- In an exoskeleton's thigh, a steel rod telescopes and swivels inside an aluminium tube. This part centres the rod's lower end and keeps the two metals apart.
- Rod: 21.94 mm outside, 18 mm bore, chromed. Its lower end is the datum. The part stays on the rod.
- Tube: 26 mm bore, closed at the bottom.
- Motion: 35° of swivel while walking unloaded; 60 mm of sliding, only when the length is set.
- Load: up to 2.1 kN sideways, with the swivel locked.
- Room: 27 mm below the datum before a cross bolt; the rod has no holes in its lowest 60 mm.
- No regular greasing; some dust. 40 a year.

A plain bearing on the end of the rod is enough, since the swivel turns only when unloaded. Phosphor bronze needs little grease at so slow a turn. The cap is turned with bore and outside in one chucking, so the rod stays central.

The outside is 25.7 mm, which leaves 0.3 mm in the tube for sliding. The bore is 21.87 mm, a 0.07 mm press on the rod, with a 0.5 mm lead-in to start it square.

The cap is 12 mm long. At the full side load the pressure is 2,100 / (25.7 × 12) = 6.8 MPa, low for bronze.

A 1.5 mm floor stops against the rod's end and sets the depth when pressing. Its 18 mm opening matches the rod's bore, so air can escape from the closed tube when the thigh is shortened.

The model, in CadQuery:

```python
"""Guide cap."""

import cadquery as cq

LEAD = 0.5  # lead-in at the mouth of the bore
CAP_D, CAP_L, CAP_FLOOR, CAP_BORE, CAP_VENT = 25.7, 12, 1.5, 21.87, 18


def spin(profile):
    """Revolves (diameter, z) about Z."""
    points = [(d / 2, z) for d, z in profile]
    return cq.Workplane("XZ").polyline(points).close().revolve(360, (0, 0), (0, 1))


top = CAP_L - CAP_FLOOR
result = spin([(CAP_VENT, -CAP_FLOOR), (CAP_D, -CAP_FLOOR), (CAP_D, top), (CAP_BORE + 1, top), (CAP_BORE, top - LEAD), (CAP_BORE, 0), (CAP_VENT, 0)])
```
